- Bolted to a turning table, this part strikes a shock absorber at each end of a half turn. Heights are from the unit's base.
- Table: flat seat 29 mm from the axis, 21.8 wide, two M5 threads 13 apart at height 51, 11 deep.
- Absorbers: 3 mm steel rods, 2.4 across their flat ends, in an 8.6 mm nose, 55 mm from the axis at height 48, one on each side. At rest the nose is 13.5 mm from this part's centre line. The rod gives way 6 mm, with a peak of 420 N.
- Sweeps over a fixed ring, top at 46.5 out to 33.5 mm radius, and a body, top at 40.
- At each end, a screw head 10 mm across is centred 42 along and 18.5 beside the centre line; this part may turn 3 degrees toward it.
- Stay below the load face at 57 and within 70 mm of the axis.
- Up to 20 blows a minute, two shifts; 5,000 a year.

The head is round, 13.5 mm in radius about the strike point, so the rod meets the same curve as the arm turns. That is a line contact: 420 N over 2.4 mm of rod end gives about 680 MPa. Aluminium would dent, so I choose hardened 42CrMo4, nickel plated.

Two depths, a ramp and blended corners suit investment casting. Only the root and the screw holes are machined.

The neck is 9.5 mm thick and passes 0.5 above the fixed ring. The rod reaches lower than that, so the head deepens to 14 mm and still clears the body by 2.5. The neck is 21.2 wide because a full-width one would hit the screw head at 3 degrees of extra turn; this one clears it by 0.7.

Two long M5 screws run in from the tip, their heads sunk 5.2 mm. Bending at the root is about 21 MPa.

The part in FreeCAD (millimetres):

```python
"""Arm."""

import math

import FreeCAD as App
import Part
from FreeCAD import Vector

CLEAR_M5 = 5.3
HEAD_BORE_M5 = 9
SEAT_R = 29
STRIKE_R, ARM_TIP, ARM_HEAD_D, ARM_W = 55, 59.5, 27, 21.2
ARM_TOP, ARM_HEAD_T, ARM_NECK_T, ARM_RAMP_R = 56.5, 14, 9.5, 47
ARM_BLEND, ARM_CORNER, ARM_RAMP_BLEND, ARM_EDGE = 5, 1.2, 1.5, 0.5
ARM_SCREW_Y, ARM_SCREW_Z = 6.5, 51
ARM_SINK = 5.2
SIDES = (-1, 1)


def pair(x, y):
    return [(side * x, y) for side in SIDES]


def arc(centre, start, end):
    """The short way round centre."""
    middle = (start + end) * 0.5 - centre
    middle.normalize()
    return Part.Arc(start, centre + middle * (start - centre).Length, end).toShape()


def arm_casting(stock=0):
    """Along +X from its seat; stock lies on the root."""
    neck, foot = ARM_TOP - ARM_NECK_T, ARM_TOP - ARM_HEAD_T
    root, head_r, half_w = SEAT_R - stock, ARM_HEAD_D / 2, ARM_W / 2
    head = Vector(STRIKE_R, 0, foot)
    blend_y = half_w + ARM_BLEND
    blend_x = STRIKE_R - math.sqrt((head_r + ARM_BLEND) ** 2 - blend_y ** 2)
    corner_x = ARM_TIP - ARM_CORNER
    corner_y = math.sqrt((head_r - ARM_CORNER) ** 2 - (corner_x - STRIKE_R) ** 2)

    plan = [
        Part.makeLine(Vector(root, -half_w, foot), Vector(root, half_w, foot)),
        Part.makeLine(Vector(ARM_TIP, -corner_y, foot), Vector(ARM_TIP, corner_y, foot)),
    ]
    for side in SIDES:
        blend = Vector(blend_x, side * blend_y, foot)
        corner = Vector(corner_x, side * corner_y, foot)
        neck_end = Vector(blend_x, side * half_w, foot)
        head_start = head + (blend - head) * (head_r / (head_r + ARM_BLEND))
        head_end = head + (corner - head) * (head_r / (head_r - ARM_CORNER))
        plan += [
            Part.makeLine(Vector(root, side * half_w, foot), neck_end),
            arc(blend, neck_end, head_start),
            arc(head, head_start, head_end),
            arc(corner, head_end, Vector(ARM_TIP, side * corner_y, foot)),
        ]
    outline = Part.Wire(Part.sortEdges(plan)[0])
    casting = Part.Face(outline).extrude(Vector(0, 0, ARM_HEAD_T))

    toe = ARM_RAMP_R + neck - foot
    points = [(0, 0), (ARM_TIP, 0), (ARM_TIP, foot), (toe, foot), (ARM_RAMP_R, neck), (0, neck), (0, 0)]
    profile = Part.makePolygon([Vector(x, -ARM_HEAD_D, z) for x, z in points])
    step = Part.Face(profile).extrude(Vector(0, 2 * ARM_HEAD_D, 0))
    bends = [
        e for e in step.Edges
        if e.BoundBox.YLength > 1 and ARM_RAMP_R - 0.01 < e.CenterOfMass.x < toe + 0.01
    ]
    casting = casting.cut(step.makeFillet(ARM_RAMP_BLEND, bends))

    rims = [e for e in casting.Edges if e.BoundBox.XLength > 0.01]
    tip = [
        e for e in casting.Edges
        if e.CenterOfMass.x > ARM_TIP - 0.01 and e.BoundBox.ZLength < 0.01
    ]
    return casting.makeFillet(ARM_EDGE, rims + tip)


arm = arm_casting()
for y, z in pair(ARM_SCREW_Y, ARM_SCREW_Z):
    hole = Part.makeCylinder(CLEAR_M5 / 2, ARM_TIP - SEAT_R, Vector(SEAT_R, y, z), Vector(1, 0, 0))
    bore = Part.makeCylinder(HEAD_BORE_M5 / 2, ARM_SINK, Vector(ARM_TIP - ARM_SINK, y, z), Vector(1, 0, 0))
    arm = arm.cut(hole).cut(bore)

result = arm
Part.show(result)
```
